We need the shaft that carries a worm wheel and an output flange, with at least 25 mm free through its middle. Heights are from the worm's plane.

- Wheel rim: bore 46, between -11 and 11, held from below by six M5 on 61 mm and a 6 mm pin.
- Upper bearing cone: bore 55, from 45 to 62, over a 0.3 mm sealing ring 78 mm across.
- Lower cone: bore 40, from -46 to -27.
- Lower lip seal: 38 mm shaft, -55.5 to -48.5.
- Flange: rests on the top at 70 and centres with a 54 mm bore from 63.5 up; seven M5 and a 6 mm dowel on 43 mm. This joint must hold oil.

It carries 140 N m, and 6 kN radially at the upper bearing. It must go in through a 92 mm bore. Build rate: 600 a year.

The hub ties wheel, bearings and flange together, so their seats must share one axis. It is turned from tempered 42CrMo4 tube, and the seats, pilot and seal track are ground in one holding.

The bore is 28 mm. The tube is thinnest, at 5 mm, under the lower seal, where no torque passes.

A web 72 mm across and 18 thick stands above the rim and takes its screws in threads 12 mm deep. The rim's seat is 46.06 mm for a shrink fit. Above the web, a 62 mm shoulder ends at 44.7, so that the sealing ring brings the cone to 45.

The lower seal runs on an induction-hardened track of 38 mm. It is stepped under the 40 mm seat, so the bearing passes without scratching it. Grinding reliefs at the shoulders let the rings seat fully. An O-ring groove in the upper pilot seals the flange.

The part in CadQuery (millimetres):

```python
"""Hollow hub."""

import math
import cadquery as cq


def cos(degrees):
    return math.cos(math.radians(degrees))


PITCH = {4: 0.7, 5: 0.8, 6: 1, 8: 1.25}  # ISO coarse threads
RUN_OUT = 2  # pitches of drilled hole under a blind thread
MOUTH = 0.3  # countersink of a hole, a side
EDGE = 0.5
LEAD_IN = (0.5, 1.4)
SEAT_M5 = 0.02
DOWEL_PRESS = 0.02
PILOT_PLAY = 0.03
RELIEF_W, RELIEF_DEPTH = 2, 0.25  # grinding relief at a shoulder
GROOVE = {1.5: (1.25, 2), 2: (1.5, 2.7)}  # O-ring cord: depth and width of its groove
FRONT_BEARING = (55, 80, 17, 17, 14)  # 32911: bore, outside, width over all, of the cone, of the cup
REAR_BEARING = (40, 68, 19, 19, 14.5)  # 32008
REAR_SEAL = (38, 62, 7)
DOWEL_D = 6
DOWEL_HOLE = 11
NILOS_T = 0.3
FRONT_CUP_Z = 62
FRONT_CONE_Z = FRONT_CUP_Z - FRONT_BEARING[2]
SHOULDER_Z = FRONT_CONE_Z - NILOS_T
REAR_Z = 55.5
REAR_CUP_Z = 46
REAR_CONE_Z = REAR_CUP_Z - REAR_BEARING[2]
FLANGE_CIRCLE = 43
HUB_BORE, HUB_Z = 28, 70
SKIRT_D = 54
SKIRT_RING_Z = 66.5
FLANGE_THREAD = 12
RIM_HALF = 11
RIM_BORE = 46
RIM_SHRINK = 0.06
RIM_CIRCLE = 61
RIM_THREAD = 12
WEB_D, WEB_Z, SHOULDER_D = 72, 29, 62
FRONT_SEAT_D, REAR_SEAT_D = FRONT_BEARING[0] + SEAT_M5, REAR_BEARING[0] + SEAT_M5
REAR_TRACK_Z = -47.5  # the seal's hardened track is stepped under the cone's seat
FLANGE_SCREW_ANGLES = range(45, 360, 45)  # the dowel takes the eighth place
RIM_SCREW_ANGLES = range(30, 360, 60)
HUB_OUTSIDE = [
    (REAR_SEAL[0], -REAR_Z, LEAD_IN), (REAR_SEAL[0], REAR_TRACK_Z), (REAR_SEAT_D, REAR_TRACK_Z + 2),
    (REAR_SEAT_D, -REAR_CONE_Z), (RIM_BORE - EDGE, -REAR_CONE_Z, 0.3),
    (RIM_BORE - EDGE, -RIM_HALF - 2), (RIM_BORE + RIM_SHRINK, -RIM_HALF - 1), (RIM_BORE + RIM_SHRINK, RIM_HALF),
    (WEB_D, RIM_HALF, EDGE), (WEB_D, WEB_Z, EDGE), (SHOULDER_D, WEB_Z), (SHOULDER_D, SHOULDER_Z, EDGE),
    (FRONT_SEAT_D, SHOULDER_Z), (FRONT_SEAT_D, FRONT_CUP_Z), (SKIRT_D - PILOT_PLAY, FRONT_CUP_Z + 1),
    (SKIRT_D - PILOT_PLAY, HUB_Z, EDGE)]
HUB_INSIDE = [(HUB_BORE, -REAR_Z, 1), (HUB_BORE, HUB_Z, EDGE)]
HUB_RELIEFS = [(d - 2 * RELIEF_DEPTH, z, z + RELIEF_W) for d, z in (
    (REAR_BEARING[0], -REAR_CONE_Z - RELIEF_W), (RIM_BORE, RIM_HALF - RELIEF_W), (FRONT_BEARING[0], SHOULDER_Z))]


def broken(corners):
    """The points of a closed outline with its chamfers cut. A pair gives a chamfer's two legs."""
    points = []
    for k, (d, z, *size) in enumerate(corners):
        if not size:
            points.append((d, z))
            continue
        legs = size[0] if isinstance(size[0], tuple) else size * 2
        for (d1, z1, *_), leg in zip((corners[k - 1], corners[(k + 1) % len(corners)]), legs):
            share = leg / math.hypot((d1 - d) / 2, z1 - z)
            points.append((d + (d1 - d) * share, z + (z1 - z) * share))
    return points


def outline(outside, inside):
    """The points round a turned piece's half section: up the outside and down the inside."""
    return broken(outside + inside[::-1])


def ring_groove(bore, cord, z):
    """Bottom diameter and ends of the groove for an O-ring that seals in that bore."""
    depth, width = GROOVE[cord]
    return bore - 2 * depth, z - width / 2, z + width / 2


def cut_groove(part, d, z0, z1):
    ring = cq.Workplane("XY", origin=(0, 0, z0)).circle(d / 2 + 4).circle(d / 2).extrude(z1 - z0)
    return part.cut(ring)


def drilled(part, places, d, depth):
    return part.pushPoints(places).cskHole(d, d + 2 * MOUTH, 90, depth)


def tapped(part, places, d, depth):
    part = drilled(part, places, d, depth)
    return part.pushPoints(places).hole(d - PITCH[d], depth + RUN_OUT * PITCH[d])


def reamed(part, places, d, depth):
    part = drilled(part, places, d, depth)
    return part.pushPoints(places).hole(round(d - 0.2, 1), depth + 1)


def circle(d, angles):
    """Places on a bolt circle."""
    return [(d / 2 * cos(a), d / 2 * cos(a - 90)) for a in angles]


hub = (
    cq.Workplane("XZ")
    .polyline([(d / 2, z) for d, z in outline(HUB_OUTSIDE, HUB_INSIDE)])
    .close()
    .revolve(360, (0, 0), (0, 1))
)
for groove in (*HUB_RELIEFS, ring_groove(SKIRT_D, 1.5, SKIRT_RING_Z)):
    hub = cut_groove(hub, *groove)

hub = hub.copyWorkplane(cq.Workplane("XY", origin=(0, 0, HUB_Z)))
hub = tapped(hub, circle(FLANGE_CIRCLE, FLANGE_SCREW_ANGLES), 5, FLANGE_THREAD)
hub = reamed(hub, circle(FLANGE_CIRCLE, [0]), DOWEL_D - DOWEL_PRESS, DOWEL_HOLE)

rim_face = cq.Plane(origin=(0, 0, RIM_HALF), xDir=(1, 0, 0), normal=(0, 0, -1))
hub = hub.copyWorkplane(cq.Workplane(rim_face))
hub = tapped(hub, circle(RIM_CIRCLE, RIM_SCREW_ANGLES), 5, RIM_THREAD)
hub = drilled(hub, circle(RIM_CIRCLE, [0]), DOWEL_D, DOWEL_HOLE)

result = hub
```
